- Last wheel of a spur train that turns the wrist-bend drive tube in a robot's forearm.
- Datum: the rear end of the teeth, z forward along the tube.
- Mates with an idler of 85 teeth, module 1.25, 15 mm wide, at a centre distance of 75.625 mm. The idler is pushed into mesh from behind, unseen.
- Drive tube: 24.98 mm, with a low key 8 mm wide that stands 1.9 mm proud. The tube must slide in the gear as the arm warms. Its shoulder is at z = 22, and another wheel starts at z = 23.
- Carried by one ball bearing, 35 × 62 × 14, from z = −17 to −3.
- Peak torque about 9 N m, 3,100 rpm, fluid grease.
- The shop hobs teeth but can't grind them.
- 400 a year.

The centre distance fixes the wheel: 2 × 75.625 / 1.25 − 85 = 36 teeth, 45 mm on the pitch circle. The peak tooth force is then 9 / 0.0225 = 400 N.

Hardening after hobbing would distort teeth that nobody here can grind. So the blank is turned from heat-treated 42CrMo4, with its bore and bearing seat finished in one holding. The teeth are then finish-hobbed on an arbor in that bore, to keep the gear running true.

A 40 mm hub on both sides of the teeth lies below their root, so the hob runs out freely. At the rear it forms the bearing's shoulder, and the 35 mm seat follows. At the front it ends at z = 21, 1 mm short of the tube's shoulder, which leaves the tube room to move.

The broached keyway leaves about 2.3 mm of steel under the bearing seat. Both tooth ends have 0.6 mm chamfers at the tips, which lead the idler in if it comes slightly off centre. Below them the ends are flat and can butt against the idler's, so the fitter rocks the idler by its rim, through the opening for the motor, until the teeth drop into the gaps.

CAD program (CadQuery, mm):

```python
"""B gear."""

import math
import cadquery as cq

SNUG = 0.012
GEARBOX_REAR = -83
SPUR_MODULE, SPUR_WHEEL, SPUR_FACE, SPUR_BACKLASH = 1.25, 36, 15, 0.04
SPUR_B, SPUR_WHEEL_HUB, SPUR_LEAD_IN = -80, 40, 0.6
TUBE_SEAT, TUBE_KEY = 25, (8, 5, 18)  # 1 1/8 inch tube that drives B, with low keys
B_HUB_D, B_HUB_W = 35, 14  # ball bearing 6007 C3, pressed into the motor plate; the plate goes on warm, so that the inner ring slides onto the gear's hub


def key_depth(key):
    return {(4, 4): 2.5, (6, 6): 3.5, (8, 7): 4, (8, 5): 3.1}[key[:2]]  # DIN 6885


def hub_way(key, shaft):
    """How far from the axis the keyway in a hub reaches."""
    return shaft / 2 - key_depth(key) + key[1] + 0.3


def involute(teeth, module, backlash, radius):
    """Half a tooth's thickness at a radius, as an angle; pressure angle 20 degrees."""
    pressure = math.radians(20)
    base = teeth * module / 2 * math.cos(pressure)
    roll = math.acos(base / max(radius, base))
    return math.degrees((math.pi * module / 2 - backlash) / (teeth * module) + math.tan(pressure) - pressure - math.tan(roll) + roll)


def cut_teeth(blank, teeth):
    """A turned blank with its teeth from z = 0; one tooth points along x."""
    r, m = teeth * SPUR_MODULE / 2, SPUR_MODULE
    flank = [(radius, math.radians(involute(teeth, m, SPUR_BACKLASH, radius))) for radius in (r - 1.25 * m, r, r + m + 0.3)]
    pitch = 2 * math.pi / teeth
    left = [(radius * math.cos(half), radius * math.sin(half)) for radius, half in flank]
    right = [(radius * math.cos(pitch - half), radius * math.sin(pitch - half)) for radius, half in flank]
    tooth_gap = (
        cq.Workplane("XY")
        .moveTo(*left[0])
        .threePointArc(left[1], left[2])
        .lineTo(*right[2])
        .threePointArc(right[1], right[0])
        .close()
        .extrude(SPUR_FACE)
        .val()
    )
    gaps = cq.Workplane("XY").polarArray(0, 0, 360, teeth).eachpoint(lambda loc: tooth_gap.moved(loc))
    return blank.cut(gaps)


def tip(teeth):
    return SPUR_MODULE * (teeth + 2)


B_HUB_STEP = GEARBOX_REAR - SPUR_B
B_GEAR_START = B_HUB_STEP - B_HUB_W
B_GEAR_END = SPUR_FACE + 6

# Both ends of the teeth are chamfered at the tips, which leads them in radially as the gears are pushed together.
rim = cq.Workplane("XY").circle(tip(SPUR_WHEEL) / 2).extrude(SPUR_FACE).edges("%CIRCLE").chamfer(SPUR_LEAD_IN)

wheel_hub = (
    cq.Workplane("XY", origin=(0, 0, B_HUB_STEP))
    .circle(SPUR_WHEEL_HUB / 2)
    .extrude(B_GEAR_END - B_HUB_STEP)
    .faces(">Z").edges().chamfer(1)
)

bearing_hub = (
    cq.Workplane("XY", origin=(0, 0, B_GEAR_START))
    .circle((B_HUB_D + SNUG) / 2)
    .extrude(-B_GEAR_START)
    .faces("<Z").edges().chamfer(1)
)

bore = cq.Workplane("XY", origin=(0, 0, B_GEAR_START)).circle(TUBE_SEAT / 2).extrude(B_GEAR_END - B_GEAR_START)

blank = (
    rim.union(wheel_hub)
    .union(bearing_hub)
    .cut(bore)
    .faces("<Z or >Z").edges(cq.selectors.RadiusNthSelector(0)).chamfer(0.5)
)

hub_slot = cq.Workplane("XY", origin=(0, 0, B_GEAR_START)).box(
    hub_way(TUBE_KEY, TUBE_SEAT), TUBE_KEY[0], B_GEAR_END - B_GEAR_START, centered=(False, True, False)
)

result = cut_teeth(blank, SPUR_WHEEL).cut(hub_slot)
```
